A gripper finger touches the work with a replaceable pad on its middle section. This part is the pad's stiff back; 1.15 mm of silicone is moulded onto its front.
- It lies in a recess of the finger that is 31 mm wide, open at both sides, 19 mm high and 1.6 mm deep.
- Two 4-40 threads are in the recess at half height, 9.3 mm either side of the middle. The screws have countersunk heads of 5.6 mm, which must not stand above the metal.
- All of the silicone must stand clear of the finger's front.
- The pad should be changeable with a screwdriver.
- Quantity: 600 a year.

A flat plate is enough, and at this quantity laser cutting needs no punch tool. I use 6061-T6 sheet, 2 mm thick. In a recess of 1.6 mm it stands 0.4 mm proud, so the silicone begins in front of the finger and its edges cannot be pinched by the recess.

The thickness also suits the screws. The countersink opens to 5.7 mm and is 1.5 mm deep, which leaves 0.5 mm of straight 3.1 mm hole below it. Its cone has 82°, as 4-40 countersunk heads do, and the head sits just under the surface. In a cone of 90° the 5.6 mm head would bear on the lower edge and stand 0.14 mm above the metal.

The outline is 31 by 18.8 mm, 0.1 mm short of the recess at top and bottom, so the plate drops in but cannot turn. The corners have a radius of 0.5 mm.

CAD program (CadQuery, mm):

```python
"""Middle pad: its stiff back. y counts from the finger joint below the recess, which spans y = 9.8 to 28.8; z = 0 is the face on the recess floor, and the silicone goes onto z = 2."""

import cadquery as cq

HALF_W = 15.5
BACKING = 2
MIDDLE_PAD = (9.8, 28.8)
SCREW_Z = 9.3
PAD_SCREW_HEAD, PAD_SCREW_CONE = 5.6, 82  # diameter, and angle of the head and its countersink

places = [(side * SCREW_Z, 0) for side in (1, -1)]

plate = (
    cq.Workplane("XY", origin=(0, sum(MIDDLE_PAD) / 2, 0))
    .box(2 * HALF_W, MIDDLE_PAD[1] - MIDDLE_PAD[0] - 0.2, BACKING, centered=(True, True, False))
    .edges("|Z")
    .fillet(0.5)
    .faces(">Z")
    .workplane()
    .pushPoints(places)
    .cskHole(3.1, PAD_SCREW_HEAD + 0.1, PAD_SCREW_CONE)
)

result = plate
```
